- Folding arm that carries one rotor of a small quadcopter.
- Datum: hinge axis, x toward the motor, y to the front, z from the motor seat, in mm.
- Hinge: upright Ø4.4 post in two halves that meet at z -4.8; body faces at z -1.8 and -9.8.
- Motor: at x 84.2, on a 19.6 ring; three M1.6 screws on radius 4.8; leads come down at x 78.2.
- Turns 117° rearward. A sprung V nose, 4.1 from the axis, clicks at both ends; seen from the arm it stands at 150° open, 267° folded. It should press the arm against its stops.
- Open stop: the body meets the front face within 8 of the axis.
- Folded stop: the motor's ring meets the body. The body's flank is then 5.9 from the axis.
- Five wires, Ø0.8 and Ø0.5, leave upward beside the post. A 20 × 2.6 lamp shines forward at x 47.2, z -9.3.
- A cover, which carries the landing leg at x 88.4, closes the arm from below from x 6.4 on. Three 1.4 tapping screws, at (29, 0) and (86.7, ±5.4), hold it to bosses that end at z -10.
- Loads: lift 0.74 N; 5 N sideways at the motor; 5.3 N upward on landing, through a leg under the motor.
- 100,000 a year.

Lift is small. Landing bends the arm hardest: 5.3 N at the leg, 88 mm out, is some 470 N mm, against 420 from the sideways push. Just past the eye, where the arm is 7.6 mm deep, 430 N mm of it makes about 17 MPa, and ABS yields near 40. The sideways push governs the stop. 5 N at 84 mm against a stop about 7 mm from the hinge gives some 60 N on one wall, so a solid pad backs that wall.

The arm is an ABS moulding, 9.2 mm wide and 11.9 mm deep, with 1.0 mm walls. Half its width, 4.6 mm, passes the flank at 5.9 mm. It is open below, so that the mould needs a slide only for the lamp window and the wires can be laid in. Zigzag ribs stiffen the open beam against twist and end at z -7.1, above the wires.

At the root the depth drops to 7.6 mm, which leaves 0.2 mm at each body face. The eye's bore is 4.55 mm at the middle and opens toward both ends for the mould pins.

The notches are at 145° and 270°, 5° and 3° past the stops, so the nose keeps pressing the arm home. The wires leave through a 50° arc, 1.15 mm wide, round the post.

The motor seat is 1.2 mm thick.

The part in CadQuery (millimetres):

```python
"""Front arm right."""

import math
import cadquery as cq

WALL = 1.0
DRAFT = 1.0
DEEP_DRAFT = 0.6  # on deep walls, posts and bores
WALL_ROUND = 0.5
PILOT, BOSS = 1.1, 3.1  # for tapping screws of 1.4
LEAD_IN = 0.3
SIDES = (1, -1)
FRONT_MOTOR = (99, 79)
ARM_ANGLE = 30
HINGE_X = 26.1
FRONT_FOLD = 117
FRONT_LENGTH = (FRONT_MOTOR[0] - HINGE_X) / math.cos(math.radians(ARM_ANGLE))
ARM_HALF, ARM_TOP, ARM_BOTTOM = 4.6, -0.4, -12.3
ROOT_TOP, ROOT_BOTTOM = -2, -9.6
ARM_BEVEL = (2.6, 2)
FRONT_STEP = (17.2, 14.5)  # where the slanted step crosses the rear and the front face
STEP_RAMP, UNDER_STEP, UNDER_RAMP = 1, 18.5, 3.5
HUB_R, EYE_R = 3.7, 5.2
POST_D = 4.4
POST_JOINT = -4.8
HINGE_PLAY = 0.15
DETENT_APEX, DETENT_FLANK, DETENT_R = 4.1, 55, 0.35  # the tongue's V nose: its distance from the hinge, slope and crest
DETENT_BIAS = (5, 3)  # the open and the folded notch lie so far past their stops, so that the nose takes up the hinge's play and presses the arm home
DETENT_LEAD = 0.4  # chamfer on the open position's notch, which bends the tongue aside as the shell is closed
WIRE_SLOT_AT, WIRE_SLOT, WIRE_SLOT_SPAN = 3.85, 1.15, 50  # an arc round the post, which no rib or wall covers in the fold
MOTOR_POD_R = 9.6
MOTOR_BOLT_R = 4.8
MOTOR_BOLTS = 3
LEAD_HOLE_AT, LEAD_HOLE = -6, (1.6, 4)
POD_SCREW_R, POD_SCREW_ANGLE, BEAM_SCREW_X = 6, 65, 29
ARM_BOSS_Z, COVER_START = ARM_BOTTOM + 2.3, 6.4
STOP_PAD_END = COVER_START - 0.2  # a pad backs the wall with which an open arm meets its stop, clear of the wires and the cover
FRONT_STOP_PAD = [(0, 2.3), (STOP_PAD_END, 2.3), (STOP_PAD_END, 4), (0, 4)]
LEG_SEATS, LEG_SEAT_R = (0, 135, 225), 7.1  # ribs in the motor pod on which the leg bears
TRUSS_START, TRUSS_BAYS, TRUSS_RIB, TRUSS_Z = 32.5, 4, 1.2, -7.1
LAMP_BACK, LAMP_Z, LAMP = 37, -9.3, (20, 2.6)


def lean(depth, draft=DRAFT):
    return abs(depth) * math.tan(math.radians(draft))


def polar(r, angle):
    return r * math.cos(math.radians(angle)), r * math.sin(math.radians(angle))


def turned(body, angle):
    return body.rotate((0, 0, 0), (0, 0, 1), angle)


def drafted(points, grow, start, end, draft=DRAFT):
    """An outline, grown by so much, extruded from start to end and narrowing on its way."""
    return (
        cq.Workplane("XY", origin=(0, 0, start))
        .polyline(points)
        .close()
        .offset2D(grow, "intersection")
        .extrude(end - start, taper=draft)
    )


def bar(x, w, h, start, end, draft=DEEP_DRAFT):
    """A rib with its middle at x, narrowing from start to end."""
    return cq.Workplane("XY", origin=(x, 0, start)).rect(w, h).extrude(end - start, taper=draft)


def tapered(x, y, d, start, end, draft=DEEP_DRAFT):
    """A post or hole of diameter d at start, narrowing toward end."""
    h = abs(end - start)
    return cq.Solid.makeCone(d / 2, d / 2 - lean(h, draft), h, cq.Vector(x, y, start), cq.Vector(0, 0, end - start))


def beyond(point, normal, by=0):
    """All that lies beyond a plane, which is first moved back."""
    return cq.Workplane(cq.Plane(point, normal=normal)).workplane(offset=-by).rect(600, 600).extrude(300)


def lead_in(x, y, d, start, end):
    """The chamfer at the mouth of a hole of diameter d."""
    return tapered(x, y, d + 2 * LEAD_IN, start, start + math.copysign(LEAD_IN + 0.1, end - start), 45)


def arm_form(t):
    """The arm's beam and motor pod, t under their skin."""
    plan = [
        (0, 0.3 - HUB_R),
        (3, -ARM_HALF),
        (FRONT_LENGTH, -ARM_HALF),
        (FRONT_LENGTH, ARM_HALF),
        (3, ARM_HALF),
        (0, HUB_R - 0.3),
    ]
    bevel = beyond((0, ARM_BEVEL[0] - ARM_HALF, ARM_TOP), (0, -ARM_BEVEL[1], ARM_BEVEL[0]), t)
    across = cq.Vector(-2 * ARM_HALF, FRONT_STEP[1] - FRONT_STEP[0], 0).normalized()
    ramp = across * (ARM_TOP - ROOT_TOP) + cq.Vector(0, 0, STEP_RAMP)
    step = beyond((FRONT_STEP[0], -ARM_HALF, ROOT_TOP), ramp, t)
    return (
        drafted(plan, lean(1) - t, ARM_BOTTOM - 1, ARM_TOP - t)
        .cut(bevel.intersect(beyond((FRONT_STEP[0] - 4, 0, 0), (1, 0, 0))))
        .cut(step.intersect(beyond((0, 0, ROOT_TOP), (0, 0, 1), t)))
        .union(tapered(FRONT_LENGTH, 0, 2 * (MOTOR_POD_R - t + lean(1)), ARM_BOTTOM - 1, -min(1.2 * t, t + 0.2), DRAFT))
    )


def arm_room():
    """The hollow of an arm, with round corners. Zigzag ribs keep the open beam from twisting, and a web parts it from the pod; the wires run under them."""
    end, reach = FRONT_LENGTH - MOTOR_POD_R + 1.1, ARM_HALF - WALL
    bay = (end - TRUSS_START) / TRUSS_BAYS
    slant = math.degrees(math.atan2(2 * reach, bay))

    def rib(span):
        return bar(0, span + 2 * WALL_ROUND, TRUSS_RIB + 2 * WALL_ROUND, -0.6, TRUSS_Z - WALL_ROUND)

    room = arm_form(WALL + WALL_ROUND)
    for k in range(TRUSS_BAYS):
        brace = turned(rib(math.hypot(bay, 2 * reach)), slant * (-1) ** k)
        room = room.cut(brace.translate((TRUSS_START + (k + 0.5) * bay, 0, 0)))
    room = room.cut(turned(rib(2 * ARM_HALF + 1), 90).translate((end, 0, 0)))
    room = room.cut(drafted(FRONT_STOP_PAD, WALL_ROUND, ROOT_TOP, ARM_BOTTOM - 2, DEEP_DRAFT))
    # the outer skin of a shell around the room has the round corners
    skins = room.solids().val().shell([], WALL_ROUND).Shells()
    return cq.Solid.makeSolid(max(skins, key=lambda s: s.BoundingBox().DiagonalLength))


def detent_vee(r, z):
    """A V that points at the hinge from +x, with a crest of radius r."""
    slope, run = 90 - DETENT_FLANK, 3
    c, s = polar(1, slope)
    middle = DETENT_APEX - 0.1 + DETENT_R / s
    return (
        cq.Workplane("XY", origin=(0, 0, z))
        .moveTo(middle - r * s, r * c)
        .threePointArc((middle - r, 0), (middle - r * s, -r * c))
        .line(run * c, -run * s)
        .line(0, 2 * (r * c + run * s))
        .close()
    )


def wire_slot():
    """The arc in the root's top through which the wires leave an arm."""
    inner, outer, half = WIRE_SLOT_AT - WIRE_SLOT / 2, WIRE_SLOT_AT + WIRE_SLOT / 2, WIRE_SLOT_SPAN / 2
    return (
        cq.Workplane("XY", origin=(0, 0, ROOT_TOP))
        .moveTo(*polar(outer, -half))
        .threePointArc((outer, 0), polar(outer, half))
        .tangentArcPoint(polar(inner, half), relative=False)
        .threePointArc((inner, 0), polar(inner, -half))
        .tangentArcPoint(polar(outer, -half), relative=False)
        .close()
        .extrude(-WALL - WALL_ROUND - 0.1)
    )


part = arm_form(0)

# hinge eye, with a notch for the open and the folded position
part = part.union(tapered(0, 0, 2 * (EYE_R + lean(ROOT_TOP - ROOT_BOTTOM)), ROOT_BOTTOM, ROOT_TOP, DRAFT))
part = part.cut(arm_room())
part = part.union(tapered(0, 0, 2 * (WIRE_SLOT_AT - WIRE_SLOT / 2 + 0.08), ROOT_TOP - WALL / 2, ROOT_BOTTOM, 0.5))
open_notch = 180 - ARM_ANGLE
open_bias, fold_bias = DETENT_BIAS
notch = detent_vee(DETENT_R, ROOT_TOP + 0.1).extrude(ROOT_BOTTOM - ROOT_TOP - 0.2, taper=0.5)
for turn in (-open_bias, FRONT_FOLD + fold_bias):
    part = part.cut(turned(notch, open_notch + turn))
notch_lead = detent_vee(DETENT_R + DETENT_LEAD, ROOT_TOP).extrude(-DETENT_LEAD - 0.1, taper=45)
part = part.cut(turned(notch_lead, open_notch - open_bias))
for mouth in (ROOT_TOP, ROOT_BOTTOM):
    bore = POST_D + HINGE_PLAY + 2 * lean(mouth - POST_JOINT, DEEP_DRAFT)
    part = part.cut(tapered(0, 0, bore, mouth, POST_JOINT)).cut(lead_in(0, 0, bore, mouth, POST_JOINT))
part = part.cut(wire_slot())

# bosses for the cover
screw_x, screw_y = polar(POD_SCREW_R, POD_SCREW_ANGLE)
arm_screws = [(BEAM_SCREW_X, 0), (FRONT_LENGTH + screw_x, screw_y), (FRONT_LENGTH + screw_x, -screw_y)]
for (x, y), top in zip(arm_screws, (ARM_TOP - 0.8, -0.6, -0.6)):
    part = part.union(tapered(x, y, BOSS + 0.1, top, ARM_BOSS_Z))
boss_rib = bar(POD_SCREW_R + 2, 1.8, WALL, -0.6, ARM_BOSS_Z + 2)
for s in SIDES:
    part = part.union(turned(boss_rib, s * POD_SCREW_ANGLE).translate((FRONT_LENGTH, 0, 0)))
for x, y in arm_screws:
    part = part.cut(tapered(x, y, PILOT, ARM_BOSS_Z, ARM_BOSS_Z + 6, 0.5))
    part = part.cut(lead_in(x, y, PILOT - 0.2, ARM_BOSS_Z, ARM_BOSS_Z + 6))
seat_end = MOTOR_POD_R - WALL / 2
seat = bar((LEG_SEAT_R + seat_end) / 2, seat_end - LEG_SEAT_R, 1.2, -0.6, ARM_BOTTOM + WALL, 0.5)
for angle in LEG_SEATS:
    part = part.union(turned(seat, angle).translate((FRONT_LENGTH, 0, 0)))

# motor seat
motor = cq.Workplane("XY", origin=(FRONT_LENGTH, 0, 0))
part = part.cut(motor.polarArray(MOTOR_BOLT_R, 0, 360, MOTOR_BOLTS).circle(0.9).extrude(-1.5))
part = part.cut(cq.Workplane("XY", origin=(FRONT_LENGTH, 0, 0)).circle(2).extrude(-1.5))
part = part.cut(
    cq.Workplane("XY", origin=(FRONT_LENGTH + LEAD_HOLE_AT, 0, 1))
    .rect(*LEAD_HOLE)
    .extrude(-2.5)
    .edges("|Z")
    .fillet(0.7)
)

# the lamp's window in the front wall
lamp_y = ARM_HALF - WALL - lean(LAMP_Z - ARM_BOTTOM)
part = part.cut(
    cq.Workplane("XZ", origin=(FRONT_LENGTH - LAMP_BACK, lamp_y - 0.2, LAMP_Z))
    .rect(LAMP[0] + 0.1, LAMP[1] + 0.1)
    .extrude(-2.2)
    .edges("|Y")
    .fillet(LAMP[1] / 2)
)

# what lies under the stepped underside of an arm
under_root = (
    cq.Workplane("XZ")
    .polyline([
        (-40, ROOT_BOTTOM),
        (UNDER_STEP, ROOT_BOTTOM),
        (UNDER_STEP + UNDER_RAMP, ARM_BOTTOM),
        (140, ARM_BOTTOM),
        (140, -80),
        (-40, -80),
    ])
    .close()
    .extrude(50, both=True)
)
result = part.cut(under_root)
```
